We need the piece that stops a gate's mesh roller from paying out. Take the roller's axis as x = y = 0 and the housing's top as z = 0.

The ratchet has 24 teeth, radius 14.5 at the roots and 16.5 at the tips, from z = 2.6 to 10.6. Its steep radial flanks push clockwise; at rest one stands on the +x axis. The worst load on a flank is 510 N. Anticlockwise, the teeth must click past.

The pivot is an open socket in the casing at (19.5, -15), 7.4 to 7.6 mm across, from z = 2.5 to 11.5, with its mouth toward +y. A compression spring, 5.6 mm outside and 8.2 mm long when fitted, lies along x at y = 2, z = 5.5, against a wall at x = 27.7.

To release, a cam at z = 14.5 to 17.5 grows from radius 16.5 to 20.5 on the +x axis. A lid between z = 11.5 and 14 has a slot there, x = 16.5 to 24.5, 5 mm wide. 60,000 per year.

The flank pushes toward -y at about x = 15.6, and the pivot is at x = 19.5. The load therefore turns the nose into the teeth, and the spring only has to bring it there.

That makes the pawl a strut, 8 mm high like the teeth and 4.4 to 4.9 mm wide, from the nose to a 7 mm knuckle. With a net offset of about 2 mm, the section below the nose sees 510 × 2 / 32 mm³ + 510 / 39 mm² ≈ 45 MPa. I choose PA6-GF30 and gate it at the tail, so the fibres run along the strut. The nose bears on 1.8 × 8 mm of the flank, about 35 MPa.

A 3 mm arm rises through the lid's slot to z = 16.8. The full cam swings the pawl about 12°, which takes the nose 1.4 mm clear of the tips. The tail has a pocket for the spring, and a 3 mm hole cores the knuckle.

The part in OpenSCAD (millimetres):

```openscad
// Pawl.

$fn = 96;

FINE = 0.75;
PLAY = 0.2;
TEETH = 24;
TIP_R = 16.5;
ROOT_R = 14.5;
RATCHET_Z = 2.6;
RATCHET_H = 8;
PIVOT = [19.5, -15];
KNUCKLE_D = 7;
NECK = 4.4;
ARM_AT = 18.8;
ARM_D = 3;
PAWL_SEAT = [19.5, 2, 5.5];  // where its spring presses
PAWL_TAIL = 6.5;             // where it ends
CAM_Z = 14.5;
CAM_H = 3;
KNOB_T = 2;
PAWL_SPRING_OUTER = 5.6;
TOOTH = 360 / TEETH;
eps = 0.01;

function polar(r, degrees) = [r * cos(degrees), r * sin(degrees)];

module pawl_pocket() {
    d = PAWL_SPRING_OUTER + 2 * PLAY;
    size = [4, d + PLAY];
    h = PAWL_SEAT.z + d / 2 - RATCHET_Z + eps;
    inset = 2 * h * tan(FINE);
    translate([PAWL_SEAT.x + 2, PAWL_SEAT.y, RATCHET_Z - eps])
        linear_extrude(h, scale = [1 - inset / size.x, 1 - inset / size.y])
            square(size, center = true);
}

// a strut on a knuckle, which the load pulls into the teeth; an arm rises to the cam, and its tail seats the spring
x = PIVOT.x;
y = PIVOT.y;
top = RATCHET_Z + RATCHET_H;
clear = TIP_R + 0.6;
back = PAWL_SEAT.x + 2;
tip = polar(TIP_R, 2 - TOOTH);
nose = [ROOT_R + (tip.x - ROOT_R) / 8, tip.y / 8];

module strut() {
    translate([0, 0, RATCHET_Z])
        linear_extrude(RATCHET_H)
            polygon([
                nose, tip, [x - NECK / 2, y], [x + NECK / 2, y],
                [back - 0.5, -4], [back - 0.3, 0], [back - 1.1, PAWL_TAIL],
                [clear, PAWL_TAIL], [clear, nose.y]
            ]);
}

module knuckle() {
    translate([x, y, RATCHET_Z])
        cylinder(h = RATCHET_H, d = KNUCKLE_D);
}

module arm() {
    h = CAM_Z + CAM_H - 0.7 - top;
    translate([ARM_AT, 0, top - eps])
        cylinder(h = h + eps, r1 = ARM_D / 2, r2 = ARM_D / 2 - h * tan(FINE));
}

module bore() {
    r = KNUCKLE_D / 2 - KNOB_T;
    translate([x, y, RATCHET_Z - eps])
        cylinder(
            h = RATCHET_H + 2 * eps,
            r1 = r - (RATCHET_H + eps) * tan(FINE),
            r2 = r + eps * tan(FINE)
        );
}

difference() {
    union() {
        strut();
        knuckle();
        arm();
    }
    bore();
    pawl_pocket();
}
```
